- The middle wheel of a clock's ornamental gear train, bronze-coloured and partly seen through a wheel in front.
- Datum: back of the teeth, z = 0, plus toward the viewer. Mating teeth lie at z = 0 to 3.
- Module 1.55, 20°. It is driven by a 34-tooth gear at 63.55 mm and drives three 48-tooth gears at 74.4 mm, at equal speed. Their teeth are 2.18 mm thick at the pitch circle.
- It turns on a fixed journal, 12.85 mm at the front tapering to 12.62 mm behind. A thrust washer at z = −4 and a flange at z = 9 limit it; about 0.4 mm of end play is wanted.
- It carries the front wheel, whose back is at z = 9. That wheel has three 2.5 mm pegs, 3 mm long, on a 16.5 mm radius, 120° apart.
- 1.67 rpm, at most 4.8 N mm. No lubrication.
- 5,000 a year.

Equal speed with 48-tooth gears means 48 teeth here. The load is tiny, 4.8 / 37.2 = 0.13 N at a tooth, so moulded ABS painted bronze is enough. The bore is plugged during painting to keep its size.

The teeth are 3 mm thick on a 2.2 mm web. Six 16 mm holes lighten the web and leave 6 mm between neighbours.

The hub is 17 mm across and runs from z = −3.8 to 8.8. That is 12.6 mm in a 13 mm space, so 0.4 mm of play remains. The bore is 13 mm at the front of the web and widens by 0.5° a side both ways, so each mould half pulls its own core. It clears the journal by about 0.27 mm at the tightest place.

Three hollow posts rise to z = 9 between the holes. They seat the front wheel and take its pegs in 2.6 mm bores, with room for glue.

The part in FreeCAD (millimetres):

```python
"""Centre gear."""

from math import acos, cos, degrees, pi, radians, sin, tan
import FreeCAD as App
import Part
from FreeCAD import Vector

DIAL_T = 8
PEG_HOLE = 2.6
MODULE, PRESSURE, BACKLASH, DEDENDUM = 1.55, 20, 0.5, 1.4
LARGE = 48
GEAR_Z = -3
GEAR_T = 3
WEB_T = 2.2
DRAFT = 1
FIT_DRAFT = 0.5
WASHER_T = 0.8
END_PLAY = 0.4
HUB_L = DIAL_T + GEAR_Z - WASHER_T - END_PLAY / 2
LARGE_RIM = 32
CENTRE_HOLE_R, CENTRE_HOLE_D = 22, 16
CENTRE_BORE = 13
CENTRE_HUB_D = 17
POST_R = 16.5
POST_ANGLE = 30
POST_D = 5.5
SLEEVE_L = 13
THRUST_T = 1  # washer under sleeve and centre gear
WHEEL_Z = 6
UP, DOWN = Vector(0, 0, 1), Vector(0, 0, -1)


def polar(r, angle, z=0):
    return Vector(r * cos(radians(angle)), r * sin(radians(angle)), z)


def toothed_disc(teeth, rim_r):
    """Involute teeth on a raised rim round a thinner web. The back is at z = 0, and a tooth points along x."""
    pitch = MODULE * teeth / 2
    base, root, tip = pitch * cos(radians(PRESSURE)), pitch - DEDENDUM * MODULE, pitch + MODULE

    def involute(r):
        angle = acos(min(base / r, 1))
        return degrees(tan(angle) - angle)

    half = degrees((pi * MODULE - BACKLASH) / (4 * pitch)) + involute(pitch)
    # each flank is one arc through the involute
    flanks = [[polar(r, 360 * k / teeth + side * (half - involute(r))) for r in (tip, pitch, root)[::side]]
              for k in range(teeth) for side in (-1, 1)]
    edges = []
    last = flanks[-1][2]
    for start, middle, end in flanks:
        edges += [Part.makeLine(last, start), Part.Arc(start, middle, end).toShape()]
        last = end
    disc = Part.Face(Part.Wire(edges)).extrude(Vector(0, 0, GEAR_T))
    recess = Part.makeCylinder(rim_r, GEAR_T, Vector(0, 0, WEB_T))
    return disc.cut(recess)


def drafted(d, height, draft=DRAFT, base=Vector(0, 0, 0), direction=UP):
    return Part.makeCone(d / 2, d / 2 - height * tan(radians(draft)), height, base, direction)


def bore(d):
    """A running bore, which opens both ways from the mould's parting at the web's front."""
    parting = Vector(0, 0, WEB_T)
    return [drafted(d, SLEEVE_L, -FIT_DRAFT, parting, direction) for direction in (UP, DOWN)]


post, hub = WHEEL_Z - GEAR_Z - WEB_T, HUB_L + WASHER_T - THRUST_T
holes = [Part.makeCylinder(CENTRE_HOLE_D / 2, GEAR_T, polar(CENTRE_HOLE_R, 60 * i)) for i in range(6)]
# hollow posts for the front wheel's pegs
posts = [polar(POST_R, POST_ANGLE + 120 * i, WEB_T) for i in range(3)]

result = (
    toothed_disc(LARGE, LARGE_RIM)
    .cut(holes)
    .fuse(drafted(CENTRE_HUB_D, SLEEVE_L - hub - END_PLAY))
    .fuse(drafted(CENTRE_HUB_D, hub, direction=DOWN))
    .cut(bore(CENTRE_BORE))
    .fuse([drafted(POST_D, post, base=p) for p in posts])
    .cut([drafted(PEG_HOLE, post, -FIT_DRAFT, p) for p in posts])
    .removeSplitter()
)
Part.show(result)
```
